This part carries the magnets of an outer-rotor motor round its stator, at 2,840 rpm with 2.2 N·m at peak. z = 0 is the inner end of its two 6902 bearings (28 mm outside, 14 mm long together), outward positive.

The magnet ring, 100 mm outside, runs from z = -34 to -2 and is bonded in. A brake sits inside: body 76 mm across with a 35 mm bore, z = -4 to 11. Its loose disc, z = 7.2 to 9.2, has a hexagonal hole 32.15 mm across flats, with corners rounded to 34.2 mm, and holds 2 N·m. Springs clamp the disc; it is loose only while the brake is powered. When the rotor is lowered over the stator, nobody can see this disc, yet it must engage.

A cap bears at z = 18 with three M3 screws on a 39 mm circle; its spigot closes in the bearings. The cap carries the sun gear, so the motor's torque leaves through this joint. The casing round it all has a 114 mm bore. Low weight helps acceleration. 240 a year.

The blind brake disc shapes the hub. A round nose of 31.6 mm enters first and centres the disc, then a cone leads to six flats, 32 mm apart. With the brake powered, turning the rotor slowly lets the disc drop on. The hub is 34 mm over its corners, so it turns freely in the brake's 35 mm bore.

The bearings go in from the cap's side, into a 27.98 mm press seat, against a lip with a 24 mm hole. The three M3 threads run through the 6 mm thick pad round this seat. The peak torque of 2.2 N·m is 113 N on their circle, or 38 N a screw, which is little for an M3.

The magnets need little grip: 2.2 N·m at 50 mm radius is 44 N. So the bell overlaps only 18 mm of the ring, and a step in the bore stops it endwise. The outside is 105 mm, which leaves a 2.5 mm wall round the magnets and 4.5 mm of air to the casing.

6061 keeps the spinning mass low. The bell is turned from both ends; the flats are milled.

CAD program (build123d, mm):

```python
"""Rotor bell. z = 0 is the bell's mouth, which is z = -20 in the brief; the sizes named _AT are the brief's z plus 54. The bearings go in from the far end, onto a lip. The hub's round nose and a cone lead its flats into the brake's disc."""

from math import cos, radians, sin
from build123d import *

SEATS = {"6004": 41.97, "6001": 27.98, "6902": 27.98, "688": 15.995}  # housing bores by bearing; the 6902's is N7 for C3 bearings, still tight when 60 K warmer
BREAK = 0.5
MAGNET_D = 100
MAGNET_L = 32
MAGNET_AT = 20
BELL_D, BELL_AT, BELL_ROOM_D, BELL_WEB_AT, BELL_WEB, BELL_PAD_D, GLUE_GAP = 105, 34, 97, 66, 2.5, 48, 0.06
BELL_HUB_D, BELL_FLATS, BELL_LIP, BELL_RELIEF_D, ROTOR_BEARING_AT = 34, 32, 1.5, 24, 54  # six flats drive the brake's disc
BELL_PILOT, BELL_LEAD = (31.6, 5.5), 0.8  # the round nose that centres the disc before the flats reach it, and its chamfer
ROTOR_CAP_AT = 72
ROTOR_CAP_PCD = 39
ROTOR_BOLTS = 3
SHEET = 3


def polar(r, angle):
    return r * cos(radians(angle)), r * sin(radians(angle))


def circle_of(pcd, count, start=0):
    return [polar(pcd / 2, start + 360 * k / count) for k in range(count)]


def outline(*corners, on=Plane.XY):
    """A polygon; a third number rounds its corner."""
    with BuildSketch() as sketch:
        Polygon(*(c[:2] for c in corners), align=None)
        for x, y, r in (c for c in corners if len(c) > 2):
            fillet(sketch.vertices().sort_by_distance((x, y, 0))[0], r)
    face = sketch.sketch.face()
    return on * (face if face.normal_at().Z > 0 else -face)


def half_section(*corners):
    """The section of a turned piece through corners (diameter, z); a third number chamfers its corner."""
    ring, points = [Vector(c[0] / 2, c[1]) for c in corners], []
    for k, (here, corner) in enumerate(zip(ring, corners)):
        sides = ring[k - 1], ring[(k + 1) % len(ring)]
        points += [here + (side - here).normalized() * corner[2] for side in sides] if len(corner) > 2 else [here]
    return outline(*((p.X, p.Y) for p in points), on=Plane.XZ)


def six_flats(d, flats):
    with BuildSketch() as sketch:
        Circle(d / 2)
        RegularPolygon(flats / 2, 6, major_radius=False, mode=Mode.INTERSECT)
    return sketch.sketch


def drill(d, places, on=Plane.XY, depth=2 * SHEET):
    """Holes through a wall at the plane, in the part that is being built."""
    with Locations(*(on.location * Pos(*p) for p in places)):
        Cylinder(d / 2, 2 * depth, mode=Mode.SUBTRACT)


seat, bore, floor, (pilot, pilot_l) = SEATS["6902"], MAGNET_D + GLUE_GAP, ROTOR_BEARING_AT - BELL_AT, BELL_PILOT
step, hub, web, end = MAGNET_AT + MAGNET_L - BELL_AT, floor - BELL_LIP, BELL_WEB_AT - BELL_AT, ROTOR_CAP_AT - BELL_AT
with BuildPart() as bell:
    revolve(half_section((bore, 0, BREAK), (BELL_D, 0, BREAK), (BELL_D, web + BELL_WEB, 1), (BELL_PAD_D, web + BELL_WEB), (BELL_PAD_D, end, BREAK),
                         (seat, end, BREAK), (seat, floor), (BELL_RELIEF_D, floor), (BELL_RELIEF_D, hub), (pilot, hub, BELL_LEAD), (pilot, hub + pilot_l),
                         (BELL_HUB_D, hub + pilot_l + (BELL_HUB_D - pilot) / 2), (BELL_HUB_D, web), (BELL_ROOM_D, web), (BELL_ROOM_D, step), (bore, step)), Axis.Z)
    with BuildSketch(Plane.XY.offset(hub)):
        Circle(BELL_HUB_D / 2 + 1)
        add(six_flats(BELL_HUB_D + 1, BELL_FLATS), mode=Mode.SUBTRACT)
    extrude(amount=web - hub, mode=Mode.SUBTRACT)
    drill(3, circle_of(ROTOR_CAP_PCD, ROTOR_BOLTS), Plane.XY.offset(end), end - web)

result = bell.part
```
